A 180 g laser scanner, 56 mm in diameter, must stand upright beside a vertical steel wall of an indoor robot. The wall's face is 29 mm from the scanner's axis and has two M5 threads, 30 mm apart and 26 mm below the scanner's base. The scanner has three M3 threads on a 20 mm radius, the first pointing straight away from the wall, and its cables leave downward from the middle; with one scanner at each end of the robot, 600 of these parts are needed a year.

The load is under 2 N, so what counts is that the scanner stands square and stays there. An angle of 3 mm 5052-H32 does that with one fold, and this alloy folds without cracking at an inside radius of 3 mm.

The shelf is 58 mm long and 56 mm wide. Its flat starts 6 mm from the wall, where the bend's outside radius ends, so it carries the scanner's base except for a sliver up to 5 mm wide on that side; all three screws sit on the flat. Three 3.4 mm holes match its threads, and a 14 mm hole in the middle lets the cables out.

The leg lies flat on the wall and reaches 37 mm down, 11 mm past its two 5.5 mm screw holes. It hangs below the shelf rather than standing above it, because only 1 mm is left between the scanner's body and the wall. The nearest M3 screws sit 16 mm from the leg, which leaves room for a driver. The edges are tumbled and the metal stays bare.

CAD program (build123d, mm):

```python
"""Scanner bracket."""

import math
from build123d import *

SCANNER_OUT = 32
SCANNER_D = 56
SCANNER_SCREWS = [(20 * math.cos(math.radians(a)), 20 * math.sin(math.radians(a))) for a in (0, 120, 240)]
SCANNER_BRACKET_PITCH, SCANNER_BRACKET_DROP = 30, 26
FRAME_T = 3
CLEAR = {3: 3.4, 4: 4.5, 5: 5.5, 6: 6.6, 8: 9, 10: 11}
SIDES = (1, -1)


def rounded(*corners):
    """A polygon of (x, y) or (x, y, radius)."""
    with BuildSketch() as sketch:
        Polygon(*[c[:2] for c in corners], align=None)
        for c in corners:
            if len(c) > 2:
                fillet(sketch.vertices().sort_by_distance((c[0], c[1], 0))[0], c[2])
    return sketch.sketch


def folded(t, *line, inside=None):
    """The section of a sheet along its middle line: right angles, inside radius t unless given."""
    left, right, r = [], [], inside or t
    for k, p in enumerate(line):
        ways = [(Vector(b) - Vector(a)).normalized() for a, b in zip(line[max(k - 1, 0):k + 1], line[max(k - 1, 0) + 1:k + 2])]
        u, v = -sum(w.Y for w in ways) * t / 2, sum(w.X for w in ways) * t / 2
        radii = [(), ()] if len(ways) < 2 else [(r,), (r + t,)][::1 if ways[0].cross(ways[1]).Z > 0 else -1]
        left.append((p[0] + u, p[1] + v, *radii[0]))
        right.append((p[0] - u, p[1] - v, *radii[1]))
    return rounded(*right, *left[::-1])


def cut(plane, sketch, depth):
    extrude(plane * sketch, amount=depth, dir=-plane.z_dir, mode=Mode.SUBTRACT)


def holes(plane, spots, d, depth):
    with BuildSketch() as sketch:
        with Locations(*spots):
            Circle(d / 2)
    cut(plane, sketch.sketch, depth)


out = SCANNER_OUT - FRAME_T
with BuildPart() as bracket:
    extrude(Plane.XZ * folded(3, (1.5 - out, -SCANNER_BRACKET_DROP - 11), (1.5 - out, -1.5), (out, -1.5)), amount=SCANNER_D / 2, both=True)
    holes(Plane.XY, SCANNER_SCREWS, CLEAR[3], 3)
    holes(Plane.XY, [(0, 0)], 14, 3)  # cable
    holes(Plane.YZ.offset(3 - out), [(s * SCANNER_BRACKET_PITCH / 2, -SCANNER_BRACKET_DROP) for s in SIDES], CLEAR[5], 3)

result = bracket.part
```
